Six push buttons at a robot's foot each release one brake. If someone leans on one by accident, an arm joint can drop. This part must prevent that and still let a finger in.
- The buttons are 10 mm thick, in a level row at 16 mm pitch, and stand 6 mm above the mounting face.
- Two M3 threads lie on the row's line, 53 mm to each side of its middle.
- Free space from the middle of the row: 61 mm to the right, 65 mm to the left, 26 mm up and 39 mm down.
- The power plug sits above the row and brings the buttons their 24 V. Its gland, 32 mm thick, and its cable hang down in front of the two middle buttons, from 39 mm off the mounting face.
- Knees, boots and swinging cable plugs will hit it, and welding dust falls on it.
- One per robot, 1,500 a year.

A flap would have to be held open while the other hand watches the arm, so I leave the front open and raise walls above and below the buttons. The part is a channel, 120 mm long and 30 mm high, in 1.5 mm steel.

Its walls stand 14 mm out, 8 mm beyond the buttons. A knee or the power plug lands on the two edges, while a finger fits into the 27 mm between them. It reaches the two middle buttons aslant, past the gland. The signal cable's plug is only 20 mm thick and fits in too: swinging loose, it can press a button, and the guard doesn't stop it. A narrower gap is no cure, since it would keep fingers out as well. So I ask the designer of the connector plate, on which the guard sits, for an etched aluminium label, 55 by 20 mm. It is glued on just above the signal cable's socket, since under the guard the power cable would hang in front of it. It says: with the cabinet switched off, pull the power plug first, and put it back last. That plug also carries the motors' 400 V, and mustn't be pulled or plugged in live. Without that plug the buttons are dead, and a loose signal plug can't release a brake. This holds only as long as people heed the label. The plate doesn't have it yet, and no robot may ship without it. The ends stay open, so dust can be wiped out.

The blank is laser-cut and takes two bends with 1.5 mm inside radius, then it is tumbled and painted. Six 11 mm holes clear the buttons by 0.5 mm all round, so none can jam. Two 3.4 mm holes take the M3 screws. The length stays 1 mm inside the room on the right.

The model, in FreeCAD:

```python
"""Button guard."""

import FreeCAD as App
import Part
from FreeCAD import Vector

CLEAR = {3: 3.4, 4: 4.5, 5: 5.5, 6: 6.6, 8: 9, 10: 11, 12: 13.5, 16: 18.5}


def grid(us, vs):
    return [(u, v) for u in us for v in vs]


BUTTON_V, BUTTON_D = 84, 10
BUTTONS = [(-64 + 16 * k, BUTTON_V) for k in range(6)]
GUARD_AT, GUARD_W, GUARD_H, GUARD_T, GUARD_OUT = (-24, BUTTON_V), 120, 30, 1.5, 14
GUARD_SCREWS = grid((-53, 53), (0,))


def block(length, width, bottom, top, radius):
    """A box centred on the Z axis, with its two long bottom edges rounded."""
    box = Part.makeBox(length, width, top - bottom, Vector(-length / 2, -width / 2, bottom))
    edges = [e for e in box.Edges if abs(e.CenterOfMass.z - bottom) < 1e-6 and abs(e.CenterOfMass.x) < 1e-6]
    return box.makeFillet(radius, edges)


def pierce(shape, d, points, depth=10):
    holes = [Part.makeCylinder(d / 2, 2 * depth, Vector(u, v, -depth)) for u, v in points]
    return shape.cut(holes)


t = GUARD_T
# Bent sheet: inside radius t, outside radius 2 * t
guard = block(GUARD_W, GUARD_H, 0, GUARD_OUT, 2 * t)
guard = guard.cut(block(GUARD_W + 2, GUARD_H - 2 * t, t, GUARD_OUT + 1, t))
guard = pierce(guard, BUTTON_D + 1, [(u - GUARD_AT[0], 0) for u, _ in BUTTONS])
guard = pierce(guard, CLEAR[3], GUARD_SCREWS)

result = guard.removeSplitter()
Part.show(result)
```
